Each digit's support on a hand exoskeleton swings sideways about one pin, and this is that pin. Measure everything down from the top face of the support's block.

The block is 8 mm wide and 8.5 mm high, with a bore reamed to 4.00 mm; the pin must turn with it. Directly below is a fixed bracket with two acetal bushes of 4 mm bore. The lowest bush flange ends 17.5 mm down. The support must swing 25° each way without binding, and must not lift off.

A moving cam passes over the block, so nothing may stand more than 2 mm above it. A plate lies 24 mm down.

Cord forces bend the pin with up to 2.5 N·m where the block meets the bracket. It works dry and sees sweat. We build 25 a year.

Bending decides the material. At the running diameter of 3.92 mm, 2.5 N·m gives 2,500 / 5.91 = 423 MPa, which would bend soft stainless. 42CrMo4, turned and hardened to 36 HRC, carries it with about half its strength in hand. Nickel plating keeps sweat off.

The upper 8 mm is ground to 4.02 mm and pressed into the block. Below it the pin drops to 3.92 mm, which runs in the bushes with 0.08 mm of play, about half of it once they are pressed in. A 7 mm head, 1.5 mm high, stops the pin at the block and stays under the cam.

The lower end steps down to M3 for a lock nut. The shoulder lies 17.6 mm down, 0.1 mm past the bush's flange, so the nut tightens on steel and the swivel stays free. The thread has a 2.2 mm relief groove, below the bushes where there is no bending. The pin ends 22.6 mm down, clear of the plate.

The model, in CadQuery:

```python
"""Swivel pin."""

import cadquery as cq

FAN_SOLE = 3
SWIVEL_TOP = 11.5
RUN_PLAY = 0.08
PRESS = 0.02
FLANGE_T = 0.5
BRACKET_NECK = -5.5
PIN_HEAD, PIN_CENTRE, PIN_THREAD, PIN_THREAD_L = (7, 1.5), 3, 3, 5
PIN_D, PIN_RELIEF = 4, (2.2, 1.1)  # the swivel block is two pin diameters wide


def turned(outline):
    """Revolves an outline of (radius, z) about z."""
    return cq.Workplane("XZ").polyline(outline).close().revolve(360, (0, 0, 0), (0, 1, 0))


PIN_SHOULDER = BRACKET_NECK - FLANGE_T - 0.1


def swivel_pin_outline():
    """From the head down: pressed in the swivel block, running in the bracket's bushes, M3 for the lock nut."""
    fit, run, r, neck = (PIN_D + PRESS) / 2, (PIN_D - RUN_PLAY) / 2, PIN_THREAD / 2, PIN_RELIEF[0] / 2
    step, shoulder = FAN_SOLE - SWIVEL_TOP + 0.5, PIN_SHOULDER - SWIVEL_TOP
    end, thread_start = shoulder - PIN_THREAD_L, shoulder - PIN_RELIEF[1]
    return [(neck, end), (r, end + r - neck), (r, thread_start), (neck, thread_start), (neck, shoulder), (run, shoulder), (run, step - 0.3), (fit, step),
            (fit, 0), (PIN_HEAD[0] / 2, 0), (PIN_HEAD[0] / 2, PIN_HEAD[1] - 0.3), (PIN_HEAD[0] / 2 - 0.3, PIN_HEAD[1])]


outline = swivel_pin_outline()
result = turned([(0, outline[0][1]), *outline, (PIN_CENTRE / 2, PIN_HEAD[1]), (0, PIN_HEAD[1] - PIN_CENTRE / 2)])
```
